We need the mount that holds a child's telescope to its post and locks its tilt. Measure from the tilt bolt's axis; the side with the nut is the near side.

- The telescope's tube is 32 mm outside with a 1 mm wall. Its axis is 33 mm above the bolt.
- The tube has a 4 mm hole for locating it, centred 7 mm behind the bolt and 160° round from the top, on the near side.
- The post's head is 14 mm wide, with a 7.5 mm radius about the bolt. Its upper stop face is 7.8 mm from the bolt.
- An M5 bolt comes from the far side under a hand knob with a 12 mm bearing face. It reaches 31 mm beyond that face, into an 8 mm hexagon nut, 4.7 mm high.
- Tightening must hold 1.1 N m. Slackening must free the tilt, never the tube.
- The tube's thin wall must not be crushed.
- 50,000 a year, indoors.

Tilt and tube must be held separately, though one bolt passes through the piece. The ring has a 3 mm slit between its ears and slight play round the tube. Only its near half and the top bridge are cemented; the far half stays dry, so the bolt draws its ear onto the post and not the ring onto the tube.

A 3.8 mm pip snaps into the tube's hole and places it while the cement sets. It enters by about 0.65 mm, so it stays within the 1 mm wall. Its ramped rear rides over the tube's end.

The clamp is moulded in ABS. The mould opens along the tube and its halves meet at the pip, so the bore is drafted both ways. Side slides form windows that leave two bands. The ears are cored, and stand 29.4 mm over their bosses, so the bolt passes right through the nut. Crush ribs hold the nut in its pocket.

The part in CadQuery (millimetres):

```python
"""Ring clamp. Its origin is on the tilt bolt, x along the tube. The pip places the tube, which is cemented to the near half and the bridge,
so that it stays fast when the knob is slack. The far half is left dry: the bolt draws its ear across the slit, onto the post."""

import cadquery as cq
from math import acos, atan2, cos, degrees, hypot, radians, sin, tan

DRAFT, SEAT_DRAFT, WALL = 1, 0.6, 2
LEAD_IN, LEAD_ANGLE = 0.7, 25  # at the mouths of tight seats
NUT_PLAY = 0.15  # across the flats of a nut's pocket
TUBE_D = 32
AXIS_UP, CLAMP_D, CLAMP_FRONT, CLAMP_REAR, SLIT = 33, 36, 6, -20, 3
WINDOW_W, WINDOW_Z, BRIDGE_W = 8.5, 21, 9
EAR_R, EAR_OUT, EAR_TOP, STEP_TOP, HEEL_Z, JAW_Z = 7.5, 13.2, 11, 14, 20, 7.8
BOSS_D, BOSS_OUT = 12, 14.7
EAR_CORES = ((3.5, 5.8), (-6.5, 0))  # how far forward and how far down the ears are hollow
CLAMP_PLAY, CLAMP_DRAFT, EAR_GAP = 0.1, 0.8, 0.05  # round the tube, and beside the post
PIP_D = 3.8
PIP_H = 0.7
PIP_TURN = 160
BOLT_AF = 8
NUT_H = 4.7
BOLT_HOLE = 5.3
CRUSH, CRUSH_R = 0.3, 0.5  # the ribs that hold the nut: how tight across it, and their radius
POST_W = 14
CLAMP_MIDDLE = (CLAMP_FRONT + CLAMP_REAR) / 2


def lean(length, angle=SEAT_DRAFT):
    """How far a drafted face moves over this length."""
    return length * tan(radians(angle))


def polar(centre, radius, angle):
    return centre[0] + radius * cos(radians(angle)), centre[1] + radius * sin(radians(angle))


def tangent(centre, radius, point, side):
    """The angle on a circle at which a line from the point touches it."""
    dx, dy = point[0] - centre[0], point[1] - centre[1]
    return degrees(atan2(dy, dx) + side * acos(radius / hypot(dx, dy)))


def widen(outline, length, angle=SEAT_DRAFT):
    """A core that starts from the outline and widens by the draft along its length."""
    start = outline.val()
    end = start.offset2D(lean(abs(length), angle), "intersection")[0]
    end = end.moved(cq.Location(outline.plane.zDir * length))
    return cq.Workplane(obj=cq.Solid.makeLoft([start, end], True))


def clamp_side():
    """The clamp's outline along the tilt bolt."""
    back, top = polar((0, 0), EAR_R, tangent((0, 0), EAR_R, (CLAMP_REAR, HEEL_Z), 1)), AXIS_UP + CLAMP_D
    return (
        cq.Workplane("XZ")
        .moveTo(*back)
        .lineTo(CLAMP_REAR, HEEL_Z)
        .lineTo(CLAMP_REAR, top)
        .lineTo(CLAMP_FRONT, top)
        .lineTo(CLAMP_FRONT, STEP_TOP)
        .lineTo(EAR_R, EAR_TOP)
        .lineTo(EAR_R, 0)
        .threePointArc((0, -EAR_R), back)
        .close()
    )


def make_clamp_bore():
    """It is drafted both ways from the middle, and has a lead-in at the rear."""
    r, half = (TUBE_D + CLAMP_PLAY) / 2, CLAMP_FRONT - CLAMP_MIDDLE
    mouth = r + lean(half, CLAMP_DRAFT)
    return (
        cq.Workplane("XZ", origin=(CLAMP_MIDDLE, 0, AXIS_UP))
        .polyline([(-half, 0), (half, 0), (half, mouth), (0, r), (LEAD_IN - half, mouth), (-half, mouth + lean(LEAD_IN, LEAD_ANGLE))])
        .close()
        .revolve(360, (0, 0, 0), (1, 0, 0))
    )


def make_clamp_pip():
    """Its rear is a ramp for the tube's end; its square front stops the tube from sliding back."""
    ramp = (
        cq.Workplane("XY")
        .box(PIP_D, PIP_D, WALL, centered=(False, True, False))
        .translate((-PIP_D, 0, -WALL))
        .rotate((0, 0, 0), (0, 1, 0), LEAD_ANGLE)
    )
    return (
        cq.Workplane("XY")
        .circle(PIP_D / 2)
        .extrude(WALL)
        .cut(ramp)
        .translate((0, 0, (TUBE_D + CLAMP_PLAY) / 2 - PIP_H))
        .rotate((0, 0, 0), (1, 0, 0), PIP_TURN)
        .translate((CLAMP_MIDDLE, 0, AXIS_UP))
    )


def make_clamp_gap():
    """The slit, and the room for the post."""
    slit = widen(cq.Workplane("YZ").rect(SLIT, 2 * AXIS_UP), CLAMP_D)
    room = widen(cq.Workplane("YZ").rect(POST_W + 2 * EAR_GAP, 2 * JAW_Z), CLAMP_D)
    gap = slit.union(room)
    return gap.union(gap.mirror("YZ"))


def make_clamp_hollows():
    """Jaws and ears are cored from behind."""
    inner, outer, floor = SLIT / 2 + WALL, EAR_OUT - WALL, JAW_Z + WALL
    jaw = (
        cq.Workplane("YZ")
        .workplane(offset=CLAMP_FRONT - WALL)
        .polyline([(inner, floor), (outer, floor), (outer + 1.5, WINDOW_Z - WALL), (outer - 1, WINDOW_Z - 3), (inner, AXIS_UP - CLAMP_D / 2)])
        .close()
    )
    hollows = widen(jaw, -CLAMP_D)
    for reach, low in EAR_CORES:
        ear = (
            cq.Workplane("YZ")
            .workplane(offset=reach)
            .moveTo(outer - 0.2 - WALL / 2, (low + floor + 1) / 2)
            .rect(WALL, floor + 1 - low)
        )
        hollows = hollows.union(widen(ear, -CLAMP_D))
    return hollows.union(hollows.mirror("XZ"))


centre = (0, AXIS_UP)
flank = polar(centre, CLAMP_D / 2, tangent(centre, CLAMP_D / 2, (EAR_OUT, EAR_TOP), 1))
outline = (
    cq.Sketch()
    .push([centre])
    .circle(CLAMP_D / 2)
    .reset()
    .polygon([(0, -EAR_TOP), (EAR_OUT, -EAR_TOP), (EAR_OUT, EAR_TOP), flank, centre, (0, -EAR_TOP)])
    .clean()
)
outline = outline.face(outline.val().mirror("YZ")).clean()
clamp = (
    cq.Workplane("YZ")
    .placeSketch(outline)
    .extrude(-CLAMP_D, both=True)
    .intersect(clamp_side().extrude(-CLAMP_D, both=True))
)
clamp = clamp.edges().filter(lambda edge: edge.BoundingBox().zlen > 0.1).fillet(0.6)

for side in (1, -1):
    boss = cq.Workplane("XZ").workplane(offset=side * EAR_OUT).circle(BOSS_D / 2).extrude(side * (BOSS_OUT - EAR_OUT))
    # the window that parts the ring into two bands
    window = (
        cq.Workplane("XZ", origin=(CLAMP_MIDDLE, 0, WINDOW_Z + CLAMP_D / 2))
        .workplane(offset=side * BRIDGE_W / 2)
        .rect(WINDOW_W, CLAMP_D)
    )
    clamp = clamp.union(boss).cut(widen(window, side * CLAMP_D / 2, DRAFT))

for room in (make_clamp_hollows(), make_clamp_bore(), make_clamp_gap()):
    clamp = clamp.cut(room)
clamp = clamp.union(make_clamp_pip())
clamp = clamp.cut(cq.Workplane("XZ").circle(BOLT_HOLE / 2).extrude(BOSS_OUT, both=True))

# pocket for the ISO 4032 M5 nut, with a crush rib on each flat
ribs = (
    cq.Workplane("XZ")
    .workplane(offset=BOSS_OUT)
    .polarArray((BOLT_AF - CRUSH) / 2 + CRUSH_R, 30, 360, 6)
    .circle(CRUSH_R)
    .extrude(-NUT_H)
)
pocket = (
    cq.Workplane("XZ")
    .workplane(offset=BOSS_OUT)
    .polygon(6, (BOLT_AF + NUT_PLAY) / cos(radians(30)))
    .extrude(-NUT_H)
    .cut(ribs)
)
clamp = clamp.cut(pocket)

# the far ear is cored under the knob
clamp = clamp.cut(cq.Workplane("XZ").workplane(offset=-BOSS_OUT).circle(BOLT_AF / 2).extrude(NUT_H, taper=DRAFT))

result = clamp
```
